In a robot's camera head a stepper drives a worm by a toothed belt, and this part carries the stepper beside the worm's bearing block. With the worm's axis as zero, the block has M3 threads at (−18, ±10) and (10.5, ±11.5), and the 8 mm worm shaft comes out at zero. Round it the shaft's ball bearing, 22 mm across, lies flush with the block's face; only this part keeps it in, against the worm's thrust of up to 400 N. The stepper's axis belongs at (−4, 48.4). It is 42.3 mm square and weighs 0.36 kg, with a 22 mm pilot 2 mm high and four M3 threads, 4.5 deep, on a 31 square. The belt runs 12.5 mm outside the block's face and pulls with 71 N; it must be tightened by about 1 mm either way, without a tensioner. The space is dry. 240 a year.

Everything lies in one plane, so a flat laser-cut plate does the job without a bend or a machined face. It is aluminium 5052-H32, 4 mm thick and deburred.

The thickness suits the screws: M3 × 8 leaves 4 mm in the stepper's 4.5 mm threads. The belt's 71 N acts 10.5 mm from the plate's middle. Across the pilot opening, where 21.6 mm of width is left, that bends it with 13 MPa. The worm's thrust asks more: 400 N between the screws at −18 and 10.5 makes 2650 N mm, which 20 mm of width beside the worm's hole takes with 50 MPa. The sheet yields at 160 MPa or more.

The belt is tightened by sliding the motor. The pilot opening and the four motor holes are slots with 2 mm between their end centres, all pointing away from the worm, so the stepper moves 1 mm either way and stays square. The pilot slot is 22.4 mm wide and guides it.

A 16 mm hole clears the worm's shaft and the bearing's inner ring, about 12 mm across, and still overlaps the bearing by 3 mm all round, which holds its outer ring. Four 3.4 mm holes fix the plate to the block. The outline, 44 × 89 with 3 mm corners, just covers the motor and the block's screws.

CAD program (OpenSCAD, mm):

```openscad
// Motor plate.
// Drawn from the worm's axis; the yoke is the worm's bearing block. The slots tighten the belt.

$fn = 96;
eps = 0.01;

CLEAR_3 = 3.4;

function grid(xs, ys) = [for (x = xs, y = ys) [x, y]];
function both(v, about = 0) = [about - v, about + v];

YOKE_H = 32;
MOTOR_PLATE_T = 4;
MOTOR_PLATE_SCREWS = concat(grid([-18], both(10)), grid([10.5], both(11.5)));
BELT_CENTRES = 48.6;
STEPPER_AT = [-4, sqrt(pow(BELT_CENTRES, 2) - pow(4, 2))];
STEPPER_SCREWS = grid(both(15.5, STEPPER_AT[0]), both(15.5, STEPPER_AT[1]));  // NEMA 17
STEPPER_BOSS = 22.4;
SLOT = 2;  // belt adjustment, between the slot's end centres

YOKE_EYE = 16;

PLATE_W = 44;
PLATE_R = 3;
PLATE_BOTTOM = -YOKE_H / 2 - 2;
PLATE_TOP = STEPPER_AT[1] + 23;

module outline() {
    offset(r = PLATE_R) offset(delta = -PLATE_R)
        translate([STEPPER_AT[0] - PLATE_W / 2, PLATE_BOTTOM])
            square([PLATE_W, PLATE_TOP - PLATE_BOTTOM]);
}

module pierced(points, d) {
    for (p = points)
        translate([p[0], p[1], -eps])
            cylinder(d = d, h = MOTOR_PLATE_T + 2 * eps);
}

module slotted(points, d) {
    for (p = points)
        hull()
            pierced([for (y = both(SLOT / 2, p[1])) [p[0], y]], d);
}

module motor_plate() {
    difference() {
        linear_extrude(MOTOR_PLATE_T) outline();
        pierced([[0, 0]], YOKE_EYE);
        pierced(MOTOR_PLATE_SCREWS, CLEAR_3);
        slotted([STEPPER_AT], STEPPER_BOSS);
        slotted(STEPPER_SCREWS, CLEAR_3);
    }
}

motor_plate();
```
